Inside a robot's elbow, two cable harnesses meet in three plug pairs, which a fitter must be able to part and join with one hand. This part holds them. It sits on two hexagon posts, 7 mm across flats, with M4 threads at (100, 23) and (116, 21) mm; a motor passes above y = 50. The housings snap into a panel up to 2 mm thick and measure 5 x 16, 6.5 x 13.5 and 5 x 14 mm, the long side along y. Joining a pair takes up to 50 N, square to the panel. The place is dry, but it moves with the arm. 1,500 are needed each year.

Plugs that snap into a panel call for a flat plate with accurate windows, so it is laser-cut from 2 mm mild steel and zinc-plated.

The three windows stand in a row at y = 38, at x = 78, 93 and 109, with 0.4 mm of play on each housing. That leaves at least 8.8 mm between them for fingers. The top edge ends at y = 49, below the motor.

Both posts lie at the lower right, so the left plug overhangs them. The most loaded section runs along the right edge of the middle window, where 16 mm of plate is left. Pushing in the left plug gives 50 N x 18.4 mm = 920 N mm there, on a modulus of 10.8 mm³: 85 MPa, which mild steel bears easily.

Corners are rounded to 5 mm. The laser still leaves the sheet's edges sharp, so outline and windows are deburred on both faces before plating, so that no wire chafes on them.

The part in build123d (millimetres):

```python
"""Elbow plug plate."""

import math
from collections import namedtuple
from build123d import *

DOWN = (0, 0, -1)
UP = (0, 0, 1)
STOCK = 2  # on machined faces of castings
LEAD_IN = 0.5
PITCH = {3: 0.5, 4: 0.7, 5: 0.8, 6: 1, 8: 1.25, 10: 1.5}
CLEARANCE = {3: 3.4, 4: 4.5, 5: 5.5, 6: 6.6, 8: 9, 10: 11}


def thread_pitch(holes):
    return holes.fine or PITCH.get(holes.d, 0)


def at_z(z, points=((0, 0),)):
    return [(x, y, z) for x, y in points]


def outline(corners, inset=0.0):
    """The face inside a band that is laid anticlockwise round circles (u, v, r); a negative r is a hollow corner."""
    normals, arcs = [], []
    for a, b in zip(corners, corners[1:] + corners[:1]):
        normals.append(math.atan2(b[1] - a[1], b[0] - a[0]) - math.acos((a[2] - b[2]) / math.dist(a[:2], b[:2])))
    for (u, v, r), start, end in zip(corners, normals[-1:] + normals, normals):
        turn = (end - start) % math.tau - (math.tau if r < 0 else 0)
        radius = max(r - inset, 3) if r > 0 else r - inset
        back = (radius - r + inset) / math.cos(turn / 2) if radius != r - inset else 0
        u, v = u - back * math.cos(start + turn / 2), v - back * math.sin(start + turn / 2)
        arcs.append([(u + radius * math.cos(start + turn * k), v + radius * math.sin(start + turn * k)) for k in (0, 0.5, 1)])
    return Face(Wire([e for a, b in zip(arcs, arcs[1:] + arcs[:1]) for e in (Edge.make_three_point_arc(*a), Edge.make_line(a[2], b[0]))]))


def cut_holes(table):
    """Cuts a table of holes into the part that is being built."""
    for h in table.values():
        r, over = h.d / 2, 2 * STOCK if h.kind in ("pocket", "bore") else 0
        side = [(r, over), (r, -h.depth)]
        if h.kind == "tap":
            core = r - thread_pitch(h) / 2
            side += [(core, -h.depth), (core, -h.depth - 3 * thread_pitch(h))]
        if h.kind == "bore":
            side = [(r + LEAD_IN, 0), (r, -LEAD_IN), (r, -h.depth)]
        section = Face(Wire.make_polygon([(x, 0, z) for x, z in [(0, side[0][1]), *side, (0, side[-1][1])]]))
        tool = Solid.revolve(section, 360, Axis.Z)
        add([Plane(spot, z_dir=h.out).location * tool for spot in h.spots], mode=Mode.SUBTRACT)


def flat_piece(corners, thickness, screws, inset=0.0, windows=(), edge=0, table=None):
    """A cover, plate or gasket that lies on z = 0, with clearance holes for M4."""
    with BuildPart() as plate:
        with BuildSketch():
            add(outline(corners, inset))
            for window in windows:
                add(window, mode=Mode.SUBTRACT)
        extrude(amount=thickness)
        if edge:
            fillet(plate.faces().sort_by(Axis.Z)[-1].outer_wire().edges(), edge)
        if screws:
            with Locations(*at_z(thickness, screws)):
                Hole(CLEARANCE[4] / 2)
        cut_holes(table or {})
    return plate.part


HARNESS_BRACKET_SCREWS = [(100, 23), (116, 21)]
PlugPlate = namedtuple("PlugPlate", "corners screws near plugs")  # near: the side toward the base
PLUG_PLATE = 2
PLUG_PLAY = 0.4
UNION_SCREW = (-37, 350)
BRANCH_SCREW = (-27, 339)
PLUG_PLATES = {
    "shoulder": PlugPlate([(*BRANCH_SCREW, 6), (-12, 360, -5), (38, 370, 5), (38, 394, 5), (-20, 394, 5), (*UNION_SCREW, 6)], [UNION_SCREW, BRANCH_SCREW], UP, {
        "24 V": ("DF11 16", (5, 18), (-14, 382)),
        "wrist power": ("Nano-Fit 2x5", (6.5, 13.5), (1, 382)),
        "elbow power": ("Micro-Fit 2x5", (6.9, 15.9), (17, 382)),
        "encoders": ("DF11 24", (5, 26), (33, 382)),
    }),
    "elbow": PlugPlate([(*corner, 5) for corner in (*HARNESS_BRACKET_SCREWS, (116, 44), (74, 44), (74, 32))], HARNESS_BRACKET_SCREWS, DOWN, {
        "24 V": ("DF11 14", (5, 16), (78, 38)),
        "wrist power": ("Nano-Fit 2x5", (6.5, 13.5), (93, 38)),
        "encoders": ("DF11 12", (5, 14), (109, 38)),
    }),
}
link = "elbow"

corners, screws, _, plugs = PLUG_PLATES[link]
windows = [Pos(*at) * Face.make_rect(width + PLUG_PLAY, height + PLUG_PLAY) for _, (width, height), at in plugs.values()]

result = flat_piece(corners, PLUG_PLATE, screws, windows=windows)
```
